Purpose: close the open end of a linkage eye on a palletizing robot, keep flour dust out and hold the bearing preload. Each robot has six such eyes, so we need 900 a year.

The eye is 112 mm across at its mouth and bored 80 mm. The outer ring of a taper roller bearing lies 4 mm below the mouth. On it goes a shim ring, 72 × 80 mm and nominally 0.5 mm thick, peeled at assembly to set the preload. The bearing's cage needs the space inside 72 mm. The eye has four M5 threads, 12 mm deep, on a 92 mm circle. The pin inside ends 5.5 mm below the mouth.

The bearing pushes outward with about 6 kN in work and 13 kN in an emergency stop. Other links pass close by, so nothing should stand proud of the outer face.

The cap is both lid and bearing stop, so its spigot matters most. It reaches 3.5 mm into the bore, which with the 0.5 mm shim fills the 4 mm down to the outer ring. It is 79.9 mm outside, to enter freely, and hollowed to 72 mm, so it presses on the ring and leaves the cage alone.

I turn it from 6061-T6 and drill it. The disc is 106 mm across, inside the eye's rim, and 6 mm thick. Four M5 countersunk screws keep the face flush. Their heads sink about 2.9 mm, which leaves 3 mm of metal below the cone.

At 13 kN each screw carries 3.3 kN, or about 230 MPa on its 14.2 mm². The centre stays closed, since no shaft comes out here. The outer edge has a 1 mm chamfer.

CAD program (OpenSCAD, mm):

```openscad
// Pivot cap.

$fn = 192;

LEAD_IN = 0.5;
GAP = 5;
SHIM = 0.5;
SCREW = 5;
CLEARANCE = 5.5;
SUNK_HEAD = 2.24;  // ISO 10642, in thread diameters
SMALL_BEARING = [50, 80, 20, 20, 15.5];  // bore, outside, width in all, cone, cup
CAGE_D = 72;
EYE_WIDTH = 60;
EYE_FLOOR = 11;
PIN_COLLAR = [57, 5];
SMALL_CAP_D = 106;
SMALL_CAP_PCD = 92;
CAP_THICK = 6;

FIRST_CUP = GAP + EYE_FLOOR;
COLLAR_START = FIRST_CUP + SMALL_BEARING[2];
SECOND_CUP = COLLAR_START + PIN_COLLAR[1] + SMALL_BEARING[2];
SPIGOT = GAP + EYE_WIDTH - SECOND_CUP - SHIM;

eps = 0.01;

module circle_of(count, pcd, start = 0) {
    for (k = [0 : count - 1])
        rotate([0, 0, start + 360 * k / count])
            translate([pcd / 2, 0, 0])
                children();
}

// A countersunk through hole: its mouth is on z = 0, the hole goes down.
module clear(d, depth, sink) {
    above = 0.5;
    rotate_extrude()
        polygon([
            [0, above],
            [0, -depth - eps],
            [d / 2, -depth - eps],
            [d / 2, (d - sink) / 2],
            [sink / 2, 0],
            [sink / 2, above]
        ]);
}

// A cover on z = 0 whose hollow spigot reaches down toward the bearing's outer ring.
module cap_shape(d, seat, spigot, room) {
    r = (seat - 0.1) / 2;
    rotate_extrude()
        polygon([
            // spigot
            [r - LEAD_IN, -spigot],
            [r, -spigot + LEAD_IN],
            [r, 0],
            // rim
            [d / 2, 0],
            [d / 2, CAP_THICK - 1],
            [d / 2 - 1, CAP_THICK],
            [0, CAP_THICK],
            // hollow
            [0, 0],
            [room / 2, 0],
            [room / 2, -spigot + LEAD_IN],
            [room / 2 + LEAD_IN, -spigot]
        ]);
}

difference() {
    cap_shape(SMALL_CAP_D, SMALL_BEARING[1], SPIGOT, CAGE_D);
    translate([0, 0, CAP_THICK])
        circle_of(4, SMALL_CAP_PCD, 45)
            clear(CLEARANCE, CAP_THICK, SUNK_HEAD * SCREW);
}
```
